Wanted: the pin on which a robot's wheel rocker swings, 4.5 degrees each way, thousands of times a day over floor joints.

Take the outboard face of the inner cheek as zero and count outboard as positive. The inner cheek, 6 thick, lies from -6 to 0 and has a reamed 10 mm hole. The outer cheek lies from 44.5 to 50.5, with a reamed 16 mm hole. Between them the rocker turns on two oil-filled bronze bushes of 16.02 bore, centred at 10.3 and 34.3. The pin must not turn or creep out, and it must not squeeze the cheeks together. It goes in from outboard, and 30 mm are free inboard of the inner cheek.

On a door strip the outer cheek holds the pin down with 4.0 kN and the inner one holds it up with 1.2 kN. Dry indoor air. We build 600 a year.

The pin has to be tight in one cheek and free in the other; clamping both would pinch the rocker. So a shoulder at zero is drawn against the inner cheek, and the journal only lies in the outer one. The head starts at 53, 2.5 clear of that cheek.

The journal is 15.97, which gives 0.05 of play in the bushes. It bends most at the outer bush: 4.0 kN × 13 mm gives about 130 MPa. It swings on bronze all its life, so I take 42CrMo4, turned, induction hardened and ground. Undercuts 1 wide at both shoulders let the grinding wheel run out.

The spigot is 10 mm and 5.5 long, shorter than the cheek is thick. Behind a relief follows an M10 thread for a lock nut on a washer. At 25 N m the nut pulls with about 12.5 kN, or 130 MPa under the shoulder. The head is the 19 mm hexagon bar itself, so it needs no milling.

The model, in CadQuery:

```python
"""Pivot pin. Its shoulder is on z = 0, with the journal above it and the spigot and thread below."""

import math

import cadquery as cq

LEAD_IN = 0.5
PIN_D, PIN_FIT, PIN_LENGTH, PIN_HEAD = 16, 0.03, 53, (19, 7)  # the journal is hardened and ground, f7; the head is the hexagon bar
PIN_SPIGOT = 5.5
PIN_THREAD = (10, 22)
PIN_UNDERCUT, PIN_RELIEF = (1, 0.3), (3, 7.7)  # wide and deep at each shoulder; wide and across behind the thread


def turned(*points):
    """Half the section of a round piece, as (radius, z)."""
    return cq.Workplane("XZ").polyline(points).close()


r, (thread, length), (wide, deep) = (PIN_D - PIN_FIT) / 2, PIN_THREAD, PIN_UNDERCUT
spigot, neck, run_out, (across, head) = (thread - PIN_FIT) / 2, PIN_RELIEF[1] / 2, PIN_SPIGOT + PIN_RELIEF[0], PIN_HEAD
pin = turned((0, -length), (thread / 2 - 1, -length), (thread / 2, 1 - length), (thread / 2, -run_out), (neck, -run_out), (neck, -PIN_SPIGOT),
             (spigot, -PIN_SPIGOT), (spigot, -wide), (spigot - deep, -wide), (spigot - deep, 0), (r - LEAD_IN, 0), (r, LEAD_IN),
             (r, PIN_LENGTH - wide), (r - deep, PIN_LENGTH - wide), (r - deep, PIN_LENGTH), (0, PIN_LENGTH)).revolve(360, (0, 0, 0), (0, 1, 0))
pin = pin.union(cq.Workplane("XY").workplane(offset=PIN_LENGTH).polygon(6, across / math.cos(math.pi / 6)).extrude(head))

result = pin
```
